Design the bearing housing for a short drive shaft that passes through a 20 mm aluminium plate. The shaft carries a gear wheel and a belt pulley on the far side of the plate.

- Datum: the shaft's axis, and the plate's near face. The plate lies from 0 to -20 mm.
- The plate has a 40 mm bore and four M4 threads on a 50 mm circle.
- The shaft needs two ball bearings of 15 × 32 × 9 mm, with outer faces at -20 and +30 mm.
- The pulley starts at -21 mm and a coupling at +35 mm.
- A mast wall stands 32 mm from the axis on the near side.
- Peak side loads: 300 N at -58 mm and 700 N at -31 mm.
- The housing goes in and out with the shaft and its bearings fitted.
- Two in each machine, 600 a year.

The loads overhang, and the bearings' middles are 41 mm apart. The outer one takes (300 × 83.5 + 700 × 56.5) / 41 = 1.6 kN.

Everything but the four screw holes is round, so the housing is turned from aluminium bar. Its sleeve is 39.96 mm across and slips into the plate's 40 mm bore. It runs the full 20 mm through the plate, so the plate backs the wall round the outer bearing, which is only 4 mm thick.

A seat of 31.98 mm at each end holds a bearing by a light press. The 29 mm bore between them leaves a shoulder for each outer ring.

The flange is 60 mm across and 6 mm thick. It clears the mast by 2 mm and leaves room for M4 screw heads beside the sleeve.

The part in FreeCAD (millimetres):

```python
"""Stub housing."""

import math
import FreeCAD as App
import Part
from FreeCAD import Vector

UP = 1
DOWN = -1
CLEAR = {3: 3.4, 4: 4.5, 5: 5.5, 6: 6.6, 8: 9}  # ISO 273, medium
LEAD_IN = 0.5
SEAT_6002 = (31.98, 9)
SHOULDER_6002 = 29
PLATE_T = 20
STUB_RISE = 30
STUB_HOUSING_D, STUB_FLANGE, STUB_PCD, FLANGE_T = 40, 60, 50, 6


def drilled(shape, points, d, depth):
    return shape.cut([Part.makeCylinder(d / 2, depth, p) for p in points])


def seat(z, way, d, depth):
    """A fitting bore with its lead-in."""
    return [(d + 2 * LEAD_IN, z), (d, z + way * LEAD_IN), (d, z + way * depth)]


def turned(*profile):
    """A profile of (diameter, z), revolved about z."""
    points = [Vector(d / 2, 0, z) for d, z in profile]
    face = Part.Face(Part.makePolygon(points + points[:1]))
    return face.revolve(Vector(0, 0, 0), Vector(0, 0, 1), 360)


def polar(radius, angle):
    return radius * math.cos(math.radians(angle)), radius * math.sin(math.radians(angle))


def ring_of(pcd, first=45, count=4):
    return [polar(pcd / 2, first + 360 / count * k) for k in range(count)]


def bearing_housing(d, ends, flange, flange_z, bearing, shoulder):
    """A flanged sleeve that slips into a bore of d, with a ball bearing in each end."""
    (z0, z1), d = ends, d - 0.04
    lower = seat(z0, UP, *bearing)
    upper = seat(z1, DOWN, *bearing)
    return turned((shoulder, lower[-1][1]), *reversed(lower),
                  (d - 1, z0), (d, z0 + LEAD_IN), (d, flange_z), (flange, flange_z), (flange, flange_z + FLANGE_T),
                  (d, flange_z + FLANGE_T), (d, z1 - LEAD_IN), (d - 1, z1),
                  *upper, (shoulder, upper[-1][1]))


housing = bearing_housing(STUB_HOUSING_D, (-PLATE_T, STUB_RISE), STUB_FLANGE, 0, SEAT_6002, SHOULDER_6002)
housing = drilled(housing, [Vector(x, y, 0) for x, y in ring_of(STUB_PCD)], CLEAR[4], FLANGE_T)

result = housing
Part.show(result)
```
